When a robot's control fails, this part halts a turning link at the end of its travel. It stands in a pocket 40 mm deep in one link's casting; the pocket is cut to suit it and may be up to 45 mm long. Two M6 threads, 20 mm apart, wait in the pocket's floor. Each flank carries a urethane pad of 28 × 28 × 10 mm, centred 18 mm above the casting's face, and the outer faces of the two pads are 40 mm apart. A blow of up to 60 kN lands on either pad. Nothing may rise more than 35 mm above the face. Each robot has three, so 3,600 a year.

Two 10 mm pads within 40 mm leave a block 20 mm thick. The blow bends it at the pocket's mouth with 60 kN × 18 mm = 1,080 N·m. A section of 40 × 20 mm with rounded corners has a modulus of about 2.4 cm³, so the stress is 450 MPa. Mild steel would bend; quenched and tempered 42CrMo4 yields near 750 MPa.

I saw it to 72 mm from round-edged flat bar, so only the ends and holes need work. It sinks 40 mm and stands out 32 mm, level with the top of the pads. The 6 mm corner radius lets an ordinary end mill cut the pocket.

The pocket takes the blow. The screws only keep the block in, through 7 mm holes with 11 mm counterbores, 6 mm deep, that hide the heads. The surface is blackened.

CAD program (CadQuery, mm):

```python
"""Stop block."""

import cadquery as cq

BLOCK_L, BLOCK_W, BLOCK_EDGE, BLOCK_SUNK, BLOCK_OUT = 40, 20, 6, 40, 32
BLOCK_SCREWS = [(-10, 0), (10, 0)]

block = (
    cq.Workplane("XY")
    .workplane(offset=-BLOCK_SUNK)
    .rect(BLOCK_L, BLOCK_W)
    .extrude(BLOCK_SUNK + BLOCK_OUT)
    .edges("|Z")
    .fillet(BLOCK_EDGE)
    .faces(">Z")
    .workplane(origin=(0, 0, BLOCK_OUT))
    .pushPoints(BLOCK_SCREWS)
    .cboreHole(7, 11, 6)
)

result = block
```
